A robot's shoulder needs a fixed stop on top of its base, one that catches the arm at both ends of its swing. Origin: the shoulder axis on the base's top face; x runs to the rear.

- The arm carries two urethane buffers, 30 mm in diameter, which pass from 18 to 29 above the base.
- At the stop, a buffer's centre is at x 65.2, y -50.6 for one way round and y +50.6 for the other. It must meet a flat face, clear of its edges.
- The arm's underside passes at 29.
- M6 threads in the base: x 71, y ±25.
- A turning ring of 55 mm radius surrounds the axis; a conduit fitting begins at x 92.
- The shoulder can push with 127 N m. The stop takes this and a slow overrun; from full speed the controller brakes the arm before it.
- One per robot, 1,000 a year.

The push acts about 79 mm from the axis, so a buffer presses with 127 / 0.079 = 1.6 kN. A solid block of S235 takes that. It is milled from flat bar to a width of 18 mm.

Each end is slanted by 20°. The face then lies 18° off square to the buffer's path, against 38° for a straight end, and contact falls near the middle of its width. With straight ends the urethane would be loaded about 3 mm from a corner. The block is 80 mm long on its outer side and 67 on its inner.

It is 26 mm high. That leaves 3 mm under the arm and gives the buffer 7.5 mm of flat face above its lower edge, the 0.5 mm top chamfer taken off. The push comes about 22 mm above the base and tips the block with 35 N m, which the two M6 screws, 50 mm apart, hold down. Their heads are sunk 7 mm, clear of the arm. The block stays 7 mm from the turning ring.

The model, in CadQuery:

```python
"""Stop block. Its origin is the middle of its underside, which stands at x 71 on the base's top face."""

import math
import cadquery as cq

CLEAR = {3: 3.4, 4: 4.5, 5: 5.5, 6: 6.6}
LEAD_IN = 0.5
BLOCK_W = 18
BLOCK_L = 80
BLOCK_H = 26
BLOCK_SINK = 7
BLOCK_SLANT = 20  # each end faces its buffer
BLOCK_SCREWS = (-25, 25)
tan = lambda degrees: math.tan(math.radians(degrees))

x, y = BLOCK_W / 2, BLOCK_L / 2
front = y - BLOCK_W * tan(BLOCK_SLANT)
block = (
    cq.Workplane("XY")
    .polyline([(-x, -front), (x, -y), (x, y), (-x, front)])
    .close()
    .extrude(BLOCK_H)
    .edges("|Z")
    .fillet(2)
    .faces(">Z")
    .edges()
    .chamfer(LEAD_IN)
    .faces(">Z")
    .workplane(origin=(0, 0, BLOCK_H))
    .pushPoints([(0, y) for y in BLOCK_SCREWS])
    .cboreHole(CLEAR[6], 11, BLOCK_SINK)
)

result = block
```
